- Lowest member of a delivery robot's welded chassis; 500 a year. Origin midway between the drive wheels, x forward, y left, z from the floor. Its top is at z = 40.
- Welded onto it: ribs, outer faces y = ±91, x to ±339; a battery channel, legs at y = ±68; cross webs at x = -205, out to y = ±206, and x = 205, out to ±176.
- It hangs from two suspension blocks at (140, ±111), four M6 each at 32 x 18, up to 1,030 N a block.
- Wheels: 150 diameter at x = 0, inner faces y = ±186. Brakes, 100 diameter, fill y = 164 to 184 and reach below the plate. A hand must reach each axle from below.
- When a wheel drops, a rubber stop of 30 diameter on its arm lands on the plate's top at (-54, ±146).
- Casters at (±292, ±166.5) sweep a 70 radius.
- A 12 mm tool passes at (±170, ±104).
- M4: (173 and 243, ±70), (283 and 337, -42 and 30), (±165, ±225), (±355, ±50). M3: (32 and 108, ±70).

Everything here is a flat pattern with many holes, so I laser cut it from S235, which welds to the ribs.

The blocks set the thickness. Each pulls 1,030 N at 20 mm from the rib, 21 N m. Over about 85 mm of 4 mm plate that is 92 MPa; 3 mm would reach 163. Four millimetres also holds the M4 threads.

The outline is a cross. A keel of 740 x 188 leaves a 3 mm ledge outside each rib for the weld, and wings of 420 x 480 carry the webs. R50 inside corners and 75 mm radius cuts keep the casters 5 mm clear. Beside each caster the cut narrows the ledge to 0.5 mm, over a length of 38 mm, so the outside weld is left out there. Each wheel gets a 160 mm wide notch from y = 181. A 105 mm opening clears the brake, and a 76 mm wide hatch reaches in to y = 104 for the hand.

The tool holes are 13 mm. Four windows, two in the keel and two in the rear wings, save about 1.4 kg.

The model, in CadQuery:

```python
"""Bottom plate. Here z = 0 is its underside, 36 above the floor."""

import cadquery as cq

WHEEL_D, WHEEL_Y = 150, 186
HUB_W = 60
BRAKE_D = 100
BRAKE_T = 20
ARM_Y = 146
ARM_W = 36
PIVOT_X = 140
PIVOT_PLAY = 0.3
BUSH_FLANGE = 1.5
BLOCK_W = 30
BLOCK_PITCH = (32, 18)
BLOCK_Y = ARM_Y - ARM_W / 2 - BUSH_FLANGE - PIVOT_PLAY - BLOCK_W / 2
FLOOR_T = 4
FLOOR_HALF = 240
FLOOR_END = 370
SWEEP_R, WHEEL_ROOM, ACCESS_HOLE, HATCH = 50, 5, 13, (76, 82)  # the plate clears casters, wheels, the tool for the posts, and a hand under each axle
WING_WINDOW, WING_WINDOW_AT, KEEL_WINDOW, KEEL_WINDOW_X = (100, 96, 15), (-142, 154), (130, 100, 15), (-245, -95)  # to save weight
RIB_Y = 88
RIB_T = 3
CASTER_X = 292
CASTER_Y = 166.5
CASTER_D = 90
CASTER_TRAIL = 25
CASTER_ROOM = 5
BRACKET_T = 4
BRACKET_WEB = 203
WELD_LEDGE = 3
POST_X = 170
POST_Y = 104
CARRIER_SCREWS = [(165, 225), (165, -225), (355, 50), (355, -50)]
POSTS = [(sx * POST_X, sy * POST_Y) for sx in (1, -1) for sy in (1, -1)]
POWER_BOARD, POWER_BOARD_X = (86, 150), 70
BOARD_EDGE = 5
DRIVER_AT, DRIVER_PITCH = (208, 0), (140, 70)  # it lies across the robot
CONTACTOR_AT, CONTACTOR_PITCH = (310, -42), (54, 0)
CONVERTER_AT, CONVERTER_PITCH = (310, 30), (54, 0)
SIDES = (1, -1)  # left, right


def corners(x, y):
    return [(sx * x, sy * y) for sx in SIDES for sy in SIDES]


def pattern(centre, pitch):
    """Four holes about a centre, or two if one pitch is 0."""
    return sorted({(centre[0] + x, centre[1] + y) for x, y in corners(pitch[0] / 2, pitch[1] / 2)})


def board_holes(size, x=0):
    return pattern((x, 0), (size[0] - 2 * BOARD_EDGE, size[1] - 2 * BOARD_EDGE))


def windows(points, length, width, radius):
    """Cutters with rounded corners, one about each point."""
    return cq.Workplane("XY").pushPoints(points).rect(length, width).extrude(FLOOR_T).edges("|Z").fillet(radius)


BLOCK_SCREWS = [at for s in SIDES for at in pattern((PIVOT_X, s * BLOCK_Y), BLOCK_PITCH)]
UNIT_SCREWS = pattern(DRIVER_AT, DRIVER_PITCH[::-1]) + pattern(CONTACTOR_AT, CONTACTOR_PITCH) + pattern(CONVERTER_AT, CONVERTER_PITCH)
CARRIER_HOLES = [(s * x, s * y) for s in SIDES for x, y in CARRIER_SCREWS]

plate = (
    cq.Workplane("XY")
    .rect(2 * (BRACKET_WEB + BRACKET_T + WELD_LEDGE), 2 * FLOOR_HALF)
    .extrude(FLOOR_T)
    .union(cq.Workplane("XY").rect(2 * FLOOR_END, 2 * (RIB_Y + RIB_T + WELD_LEDGE)).extrude(FLOOR_T))
    .edges("|Z")
    .filter(lambda e: abs(e.Center().x) < FLOOR_END - 1 and abs(e.Center().y) < FLOOR_HALF - 1)
    .fillet(SWEEP_R)
)
arches = [(0, s * (WHEEL_Y - WHEEL_ROOM + HUB_W)) for s in SIDES]
plate = (
    plate.cut(windows(arches, WHEEL_D + 2 * WHEEL_ROOM, 2 * HUB_W, 10))
    .edges("|Z")
    .filter(lambda e: abs(e.Center().x) > FLOOR_END - 1 or abs(e.Center().y) > FLOOR_HALF - 1)
    .fillet(6)
)

wheels = [(0, s * WHEEL_Y) for s in SIDES]  # a wheel is unplugged and unclamped from below, and slides out through its arch
plate = (
    plate.cut(windows(wheels, HATCH[0], 2 * HATCH[1], 6))
    .cut(windows(wheels, BRAKE_D + WHEEL_ROOM, 2 * (BRAKE_T + WHEEL_ROOM + 1), 6))
    .cut(windows([(WING_WINDOW_AT[0], s * WING_WINDOW_AT[1]) for s in SIDES], *WING_WINDOW))
    .cut(windows([(x, 0) for x in KEEL_WINDOW_X], *KEEL_WINDOW))
)

for d, holes in (
    (2 * (CASTER_TRAIL + CASTER_D / 2 + CASTER_ROOM), corners(CASTER_X, CASTER_Y)),
    (ACCESS_HOLE, POSTS),
    (7, BLOCK_SCREWS),
    (4, UNIT_SCREWS + CARRIER_HOLES),
    (3, board_holes(POWER_BOARD, POWER_BOARD_X)),
):
    plate = plate.cut(cq.Workplane("XY").pushPoints(holes).circle(d / 2).extrude(FLOOR_T))

result = plate
```
